Two of these panels make the side of the dirt bag in a suction pool cleaner, so 80,000 are needed a year. The bag hangs in a basket whose staves leave a conical room: radius 53.7 at the bag's mouth, narrowing to 21.4 at 75.5 above it. The mouth joins a hoop with a 7 mm high band, and a separate top joins the upper 7 mm; both lie inside the panels. The bag must hold back sand of 0.25 mm and pass 5 m3/h of chlorinated water with little loss. Owners turn it out and rinse it many times a season.

A polyester mesh with 0.2 mm openings holds the sand, and woven cloth can be rinsed from both sides. What I must avoid is stretching it, because that opens the weave.

So each panel is half a cone, a shape that flat cloth takes by bending one way only. The mesh is laid round a warm half cone, which sets the curve, and cut with a hot knife that seals the edge against fraying. The round part has a radius of about 49 mm at the mouth and 17 at the top.

Along both straight edges the panel runs on flat for 8 mm. These strips lap those of the second panel and take the seam. The panel is set off by half a cloth's thickness, so one edge laps outside and the other inside, and both panels are alike. Sewn up, the bag clears the staves by half a millimetre at its widest.

The part in build123d (millimetres):

```python
"""Mesh bag. One of the bag's two like panels of polyester mesh, with openings of 0.2 mm. It is curved one way only, so the weave keeps its size; its flat edges lap the other panel's and are sewn. Weave and stitches are left out. Heights count from the pool's floor, so the bag's mouth lies at z = 18.2."""

import math
from build123d import *

FOOT_Z = 12
BAYONET_LIFT = 0.15
BAYONET_T = 2.2
BASKET_FOOT_R = 56
BASKET_TOP_R = 23.5
BASKET_TOP_Z = 97
SHELF_T = 2.8
STAVE_DEPTH = 3.5
MESH_T, BAG_PLAY, SEAM_LAP = 0.5, 0.5, 8
HOOP_T = 1.5


def cos(angle):
    return math.cos(math.radians(angle))


BASKET_Z = FOOT_Z + BAYONET_LIFT
BAYONET_Z = BASKET_Z + BAYONET_T + BAYONET_LIFT  # the underside of the lugs that lock the basket on the cleaner's base plate
HOOP_Z = BAYONET_Z + BAYONET_T
SHELF_Z = HOOP_Z + HOOP_T
BASKET_SLOPE = (BASKET_FOOT_R - BASKET_TOP_R) / (BASKET_TOP_Z - SHELF_Z - SHELF_T)
BAG_TOP_Z, BAG_LEAN = BASKET_TOP_Z - SHELF_T - BAG_PLAY, math.degrees(math.atan(BASKET_SLOPE))


def cage_r(z, inset=STAVE_DEPTH / 2):
    """The radius of the basket's cone at the height z, so far inside its outer face."""
    return BASKET_TOP_R + (BASKET_TOP_Z - z) * BASKET_SLOPE - inset


def bag_r(z, inset=0):
    """The radius of the bag's two round sides at the height z, so far inside their outer face."""
    return cage_r(z, STAVE_DEPTH + BAG_PLAY) - SEAM_LAP / 2 - inset / cos(BAG_LEAN)


def bag_cone(low, high, inset, straight=SEAM_LAP, y=0):
    """Two half cones, with flat sides of the length straight between them."""
    with BuildPart() as body:
        for z in (low, high):
            with BuildSketch(Plane.XY.offset(z)):
                with Locations((0, y)):
                    SlotCenterToCenter(straight, 2 * bag_r(z, inset), rotation=90)
        loft(ruled=True)
    return body.part


with BuildPart() as panel:
    with Locations((MESH_T / cos(BAG_LEAN) / 2, 0, 0)):
        add(bag_cone(SHELF_Z, BAG_TOP_Z - MESH_T, 0, 2 * SEAM_LAP, -SEAM_LAP / 2))
        add(bag_cone(SHELF_Z, BAG_TOP_Z - MESH_T, MESH_T, 2 * SEAM_LAP, -SEAM_LAP / 2), mode=Mode.SUBTRACT)
    split(bisect_by=Plane.XZ.offset(SEAM_LAP / 2), keep=Keep.BOTTOM)

result = panel.part
```
